A hydraulic counterbalance on a robot arm has its cylinder and two gas vessels between two end pieces, and this part closes the space round them against coolant, dust and knocks. The end pieces have round spigots of 300.4 mm diameter, and their shoulders face each other 327 mm apart; the vessels reach out to 293 mm diameter inside, and four M8 rods on a 320 mm circle pass outside. It bears no oil pressure and must not take the force that ties the end pieces together. We need 400 a year.

This is a cover, not a pressure wall, so thin sheet is enough: DC01, 1.5 mm thick, laser-cut as a rectangle, rolled, seam-welded and painted. DC01 rolls and welds easily. A drawn tube of this diameter would be far thicker than the job needs.

The outside is 304 mm and the inside 301 mm. That leaves 0.3 mm all round on the spigots, which hold the rolled sheet to its circle. The vessels clear it by 4 mm inside, and so do the M8 rods outside.

Its length is 326.5 mm, half a millimetre less than the space between the shoulders. The end pieces therefore seat on the cylinder and not on the shell, which would otherwise take a share of the tie force and leave the cylinder clamped too lightly. The ends stay plain, without holes or flanges. Left dry, they would let coolant and dust creep in through the half millimetre at the shoulders and the 0.3 mm round the spigots. Both ends are therefore bedded at assembly in a 3 mm bead of elastic polyurethane sealant, laid in the corner between spigot and shoulder. The end pieces are drawn together while it is wet, so that it spreads into these gaps, and it stays too soft to take the tie force.

The model, in CadQuery:

```python
"""Balancer shell."""

import cadquery as cq

SHELL_R = 152
SHELL_T = 1.5
YOKE_HALF = 28
HEAD_Z = 355
SHELL_L = HEAD_Z - YOKE_HALF - 0.5  # both ends are bedded in elastic sealant, which fills the gap

result = cq.Workplane("XY").circle(SHELL_R).circle(SHELL_R - SHELL_T).extrude(SHELL_L)
```
